This body carries both spindles, the gears and the sliding foot of a hand-held air drill. In mm (across, up) from the motor axis, and ahead of the rear face, which a cover closes: spindles at (±12.7, 27.6), pitch ±0.1, in needle bearings 10 outside and 8 long, centred 13 and 75 ahead; a draw bar at (0, 27.6) in a 12 mm bush, 74 to 84, its 8 mm tail sliding back to 14.6; a 14 mm feed shaft at (0, −3.5) in 16 mm bushes centred 47.5 and 68.5, its 18 mm spring starting at 73.5; on it a round bracket lug 14 wide under a neck 7 wide, both 32 to 41, sliding back 12.7 with its arm above height 10; and module 0.8 gears to 8.2 wide, 19 teeth at (0, 0) (its shaft end and 9 mm clip reach 10.2 ahead), 24 at (0, 17.2) on a 6 mm pin whose front end stops the foot at full depth, 17 per spindle. An 890 N lean tips the shaft with 9.2 N m; expect chips, oil and 1,000 a year.

Spindle pitch matters most, so front support, bar and gear case are one piece of 6061-T6. All four needle seats are bored straight through in one set-up, and no joint can shift them.

The support is 13 mm thick and the case 17 mm. Between them runs a bar 21 mm wide and 21.5 mm high, whose top lies 2.5 mm under the bracket's arm. The lug drops in through a slot 15 mm wide. The slot's front end stops the returning foot, and its 23.5 mm length leaves 1.8 mm after 9 mm of lug and 12.7 mm of travel.

The slot leaves 3 mm of wall a side and a section modulus of about 600 mm³, so the lean gives 9,200 / 600 = 15 MPa.

Gear pockets are 8.5 mm deep and clear the tooth tips by 0.5 mm. The front bore widens to 18.5 mm to take the spring, and an oiler hole between the shaft bushes feeds both. Inside corners are round for the cutter, and anodising protects the surface.

The part in FreeCAD (millimetres):

```python
"""Frame. x is across and y up from the motor axis; z runs back from the front face, so the rear face is at z = 84."""

import math
import FreeCAD as App
import Part
from FreeCAD import Vector

TIGHT = 0.03
SNUG = 0.02
HEAD_MODULE, DRIVE_TEETH, IDLER_TEETH, SPINDLE_TEETH = 0.8, 19, 24, 17
SPACING = 25.4  # rivet holes of a 5/16 in two-lug nutplate
IDLER_Z = HEAD_MODULE * (DRIVE_TEETH + IDLER_TEETH) / 2
PILOT_Z = IDLER_Z + math.sqrt((HEAD_MODULE * (IDLER_TEETH + SPINDLE_TEETH) / 2) ** 2 - (SPACING / 2) ** 2)
PILOT = (0, PILOT_Z)
IDLER = (0, IDLER_Z)
SHAFT = (0, -3.5)
SPINDLES = [(-SPACING / 2, PILOT_Z), (SPACING / 2, PILOT_Z)]
FRAME_X = -125
BRACKET_X = -85.5
FRAME_L = 84
CASE_L = 17
GEAR_ROOM = 8.5
TIP_ROOM = 0.5
BAR_W, BAR_LOW, BAR_HIGH, UPRIGHT_L, SUPPORT_L, SUPPORT_R, CORNER = 21, -14, 7.5, 10, 13, 7, 3.2
CASE_R, CASE_FOOT, CASE_KNEE, CASE_HIP = 10.5, 12.5, -4, 11
BAR_CHAMFER, CHAMFER_FROM, CHAMFER_TO = 1, 18, 60
COVER_SCREWS, COVER_PIN = [(-14, 7), (14, 7), (0, 33)], (17.5, 16)
OILER_AT, OILER_D = 28, 5  # feeds the two shaft bushes
SHAFT_ROOM = [(18.5, 10.5), (16, 31), (15, 25.5)]
POST_SLOT_W = 15
POST_SLOT_R = 4
POST_SLOT_END = 66.5
SEAT_D = 10 - SNUG
PILOT_SEAT = 12
IDLER_PIN = 6
CLIP_ROOM = (12, 2.5)
TAIL_ROOM = (9, 4)
GEAR_ROOMS = [((0, 0), DRIVE_TEETH), (IDLER, IDLER_TEETH), *[(place, SPINDLE_TEETH) for place in SPINDLES]]
COVER_TAP = 10
BOSS_R = 7.5
ARM_FROM = 3.5


def tapped(d, pitch, depth):
    """A blind tapped hole, with the core hole that runs on under it."""
    return [(d, depth), (round(d - pitch, 1), round(2.5 * pitch, 1))]


def bores(shape, parts, places, start=0, way=1):
    """Cuts a hole of steps (diameter, length) at each place, back (way 1) or forward (way -1) along z from start."""
    for x, y in places:
        z = start
        for d, length in parts:
            shape = shape.cut(Part.makeCylinder(d / 2, length, Vector(x, y, z), Vector(0, 0, way)))
            z += way * length
    return shape.removeSplitter()


def rounded(box, radius, axis):
    """The box with its edges along the axis rounded."""
    edges = [e for e in box.Edges if abs(e.tangentAt(e.FirstParameter).dot(axis)) > 0.9]
    return box.makeFillet(radius, edges)


def front_outline():
    w, low, high = BAR_W / 2, PILOT_Z - SUPPORT_R, PILOT_Z + SUPPORT_R
    end = SPACING / 2
    boss = math.sqrt(BOSS_R**2 - SUPPORT_R**2)
    r = 2
    k = r * (1 - math.sqrt(0.5))

    def line(a, b):
        return Part.makeLine(Vector(*a), Vector(*b))

    def arc(a, b, c):
        return Part.Arc(Vector(*a), Vector(*b), Vector(*c)).toShape()

    return Part.Face(Part.Wire([
        line((-w, BAR_LOW), (w, BAR_LOW)),
        line((w, BAR_LOW), (w, low - r)),
        arc((w, low - r), (w + k, low - k), (w + r, low)),
        line((w + r, low), (end, low)),
        arc((end, low), (end + SUPPORT_R, PILOT_Z), (end, high)),
        line((end, high), (boss, high)),
        arc((boss, high), (0, PILOT_Z + BOSS_R), (-boss, high)),
        line((-boss, high), (-end, high)),
        arc((-end, high), (-end - SUPPORT_R, PILOT_Z), (-end, low)),
        line((-end, low), (-w - r, low)),
        arc((-w - r, low), (-w - k, low - k), (-w, low - r)),
        line((-w, low - r), (-w, BAR_LOW)),
    ]))


def chamfer_outline(x, y, r):
    """The outline of a slot that runs along z, at height y."""
    low, high = CHAMFER_FROM, CHAMFER_TO
    return Part.Wire([
        Part.Arc(Vector(x - r, y, low), Vector(x, y, low - r), Vector(x + r, y, low)).toShape(),
        Part.makeLine(Vector(x + r, y, low), Vector(x + r, y, high)),
        Part.Arc(Vector(x + r, y, high), Vector(x, y, high + r), Vector(x - r, y, high)).toShape(),
        Part.makeLine(Vector(x - r, y, high), Vector(x - r, y, low)),
    ])


def make_case(z):
    wide, top = SPACING / 2 + CASE_R, PILOT_Z + CASE_R
    side = [(CASE_FOOT, BAR_LOW), (CASE_FOOT, CASE_KNEE), (wide, CASE_HIP), (wide, top)]
    points = [Vector(x, y, z) for x, y in side + [(-x, y) for x, y in side[::-1]]]
    case = Part.Face(Part.makePolygon(points + points[:1])).extrude(Vector(0, 0, CASE_L))
    for radius, heights in ((CASE_R, [top]), (8, [CASE_KNEE, CASE_HIP]), (2, [BAR_LOW])):
        edges = [
            e for e in case.Edges
            if e.BoundBox.ZLength > CASE_L - 0.01 and any(abs(e.CenterOfMass.y - y) < 0.01 for y in heights)
        ]
        case = case.makeFillet(radius, edges)
    return case


ARM_X = BRACKET_X + ARM_FROM
POST_SLOT_FROM = ARM_X - FRAME_X

case_front = FRAME_L - CASE_L
frame = front_outline().extrude(Vector(0, 0, SUPPORT_L))
bar = Part.makeBox(BAR_W, BAR_HIGH + CORNER - BAR_LOW, case_front, Vector(-BAR_W / 2, BAR_LOW, 0))
frame = frame.fuse(bar).removeSplitter()

window = Part.makeBox(
    2 * SPACING, PILOT_Z - SUPPORT_R - BAR_HIGH, case_front - UPRIGHT_L, Vector(-SPACING, BAR_HIGH, UPRIGHT_L)
)
frame = frame.cut(rounded(window, CORNER, Vector(1, 0, 0))).removeSplitter()

chamfer_r, chamfer_depth = BAR_CHAMFER + 1.5, BAR_CHAMFER + 1.2
for side in (-1, 1):
    x = side * (BAR_W / 2 + 0.5)
    wide_end = chamfer_outline(x, BAR_HIGH + 1, chamfer_r)
    narrow_end = chamfer_outline(x, BAR_HIGH + 1 - chamfer_depth, chamfer_r - chamfer_depth)
    frame = frame.cut(Part.makeLoft([wide_end, narrow_end], True, True))

frame = frame.cut(Part.makeCylinder(OILER_D / 2, BAR_HIGH, Vector(0, 0, OILER_AT), Vector(0, 1, 0)))

# for the bracket's lug and neck
post_slot = Part.makeBox(
    POST_SLOT_W, PILOT_Z, POST_SLOT_END - POST_SLOT_FROM, Vector(-POST_SLOT_W / 2, SHAFT[1], POST_SLOT_FROM)
)
frame = frame.cut(rounded(post_slot, POST_SLOT_R, Vector(0, 1, 0))).removeSplitter()

frame = frame.fuse(make_case(case_front)).removeSplitter()
for place, count in GEAR_ROOMS:
    frame = bores(frame, [(HEAD_MODULE * (count + 2) + 2 * TIP_ROOM, GEAR_ROOM)], [place], FRAME_L - GEAR_ROOM)
frame = bores(frame, [CLIP_ROOM], [(0, 0)], FRAME_L - GEAR_ROOM - CLIP_ROOM[1])
frame = bores(frame, [(SEAT_D, FRAME_L)], SPINDLES)
frame = bores(frame, [(PILOT_SEAT, SUPPORT_L)], [PILOT])
frame = bores(frame, [TAIL_ROOM], [PILOT], case_front)
frame = bores(frame, SHAFT_ROOM, [SHAFT])
for d, place in ((IDLER_PIN - TIGHT, IDLER), (4 - SNUG, COVER_PIN)):
    frame = bores(frame, [(d, CASE_L)], [place], case_front)
frame = bores(frame, tapped(4, 0.7, COVER_TAP), COVER_SCREWS, FRAME_L, -1)

result = frame
Part.show(result)
```
